Each end of a lifting arm's links turns on a pin held in a welded fork. Between each side of the fork and the bearing next to it there is a gap to fill, so that the pin's end screws can clamp the stack.

- Pin: 25 mm.
- Nominal gap: 3 mm, which welded forks exceed by up to some tenths.
- Bearing: inner ring 25 × 36 mm with 0.5 mm chamfers. The seal and outer ring begin just outside it and must turn freely.
- Fork: a 25 mm hole that may have a lead-in opening to 27 mm.
- Clamping force: up to 25 kN.
- Coolant mist.
- Eight per machine, 1,600 a year.

Only the bearing's inner ring may be touched, which sets the outside diameter: 35 mm stays inside the ring's 36 mm and clear of the seal. The 25.4 mm bore slides over the pin.

What remains is a flat ring 3 mm thick, so it is laser-cut from S235 sheet and zinc plated. Turning 1,600 of them would add work without adding function, since both faces are rolled sheet and flat enough.

The smallest contact is against the fork's lead-in, from 27 to 35 mm: 390 mm². At 25 kN that is 64 MPa, which mild steel takes.

I don't try to hold the gap by tolerance. The ring has the nominal thickness, and the fitter adds shims to suit each fork as it comes from welding.

The part in OpenSCAD (millimetres):

```openscad
// Pivot spacer.

$fn = 96;

eps = 0.01;

CHEEK_Y = 98;
MAST_BOSS_L = 190;
PIVOT_BEARING_D = 25;      // double-row ball bearing 4305-2RS
WASHER_D = 32;

d = WASHER_D + 3;
bore = PIVOT_BEARING_D + 0.4;
t = CHEEK_Y - MAST_BOSS_L / 2;

difference() {
    cylinder(d = d, h = t);
    translate([0, 0, -eps])
        cylinder(d = bore, h = t + 2 * eps);
}
```
